Rubber balls keep rotor vibration out of a drone's gimbal. They hang between two plates; this is the lower one, from which the gimbal's pan drive is slung. Datum: the pan axis, nose toward −y.

- Twenty damping balls on a 62 mm radius, the first 9° from the x axis, then every 18°. Necks 7 mm, grooved for 2 mm.
- Pan drive below: M3 threads at (±15.5, ±10). Its hollow shaft has an 11 mm bore, through which leads pass.
- Pan stop block below: tapping screws of 2.9 mm at (±8.7, −41.1).
- A 6 mm magnet is bonded underneath at (0, 54).
- Nuts on the plate above, at (±32, ±15.5), must be reached from below with a socket 8 mm across its outside.
- Hung load: 3 kg, at up to 3 g.
- Make it light; 20 a year.

At 3 g the gimbal pulls with 88 N, which twenty balls share at 4.4 N each. That suits a thin flat plate, routed from phenolic laminate. The balls' grooves fix it at 2 mm.

The disc is 140 mm across, so 4.5 mm of laminate remains outside each 7 mm ball hole. Between neighbouring holes there is 12 mm.

A 14 mm hole in the centre stands back from the shaft's 11 mm bore, so the leads do not rub on the laminate's edge. Six 3.2 mm holes take the drive's and the stop block's screws. Four 9 mm holes let the socket through to the nuts above.

Five 18 mm windows on a 41 mm radius take out weight. They keep 9 mm from the ball holes and about 5 mm from the socket holes, and there is none at the nose, where the stop block sits.

The part in build123d (millimetres):

```python
"""Lower damper plate."""

import math
from build123d import *

PLATE = 2
M3_CLEAR = 3.2
CLAMP_BOLTS = 31
NOSE = -90
CROSS_CLAMPS = (-32, 32)
DAMPER_PLATE_D = 140
DAMPER_COUNT = 20
DAMPER_AT = 62
DAMPER_NECK = 7
DAMPER_PLATE_HOLES, DAMPER_WINDOW_AT, DAMPER_WINDOW_D = (44, 14), 41, 18
SOCKET_WAY_D = 9  # lets a socket reach the nuts on the plate above
DRIVE_CLAMPS = 20
DRIVE_HOLES = [(x * CLAMP_BOLTS / 2, y * DRIVE_CLAMPS / 2) for x in (-1, 1) for y in (-1, 1)]
PAN_STOP_AT = 42
STOP_BLOCK_SCREWS = 12
ON_FLOOR = (Align.CENTER, Align.CENTER, Align.MIN)


def polar(radius, angle, side=0):
    """The point at that radius and angle, moved sideways by side."""
    a = math.radians(angle)
    return radius * math.cos(a) - side * math.sin(a), radius * math.sin(a) + side * math.cos(a)


def drilled(points, d, depth=None, plane=Plane.XY):
    """Cutters for holes at points of a plane: through, or depth deep below it."""
    start, length = (-200, 400) if depth is None else (-depth, depth)
    return [Solid.make_cylinder(d / 2, length, Plane(plane.from_local_coords((x, y, start)), z_dir=plane.z_dir)) for x, y in points]


CROSS_BOLTS = [(x, s * CLAMP_BOLTS / 2) for x in CROSS_CLAMPS for s in (-1, 1)]
DAMPER_HOLES = [polar(DAMPER_AT, (k + 0.5) * 360 / DAMPER_COUNT) for k in range(DAMPER_COUNT)]
DAMPER_WINDOWS = [polar(DAMPER_WINDOW_AT, a) for a in (-127, -53, 53, 90, 127)]
STOP_BLOCK_HOLES = [polar(PAN_STOP_AT, NOSE + s * STOP_BLOCK_SCREWS) for s in (-1, 1)]
screws = DRIVE_HOLES + STOP_BLOCK_HOLES
hole = DAMPER_PLATE_HOLES[1]
ways = CROSS_BOLTS
way_d = SOCKET_WAY_D

with BuildPart() as plate:
    Cylinder(DAMPER_PLATE_D / 2, PLATE, align=ON_FLOOR)
    add(drilled(DAMPER_HOLES, DAMPER_NECK), mode=Mode.SUBTRACT)
    add(drilled(DAMPER_WINDOWS, DAMPER_WINDOW_D), mode=Mode.SUBTRACT)
    add(drilled([(0, 0)], hole), mode=Mode.SUBTRACT)
    add(drilled(ways, way_d), mode=Mode.SUBTRACT)
    add(drilled(screws, M3_CLEAR), mode=Mode.SUBTRACT)

result = plate.part
```
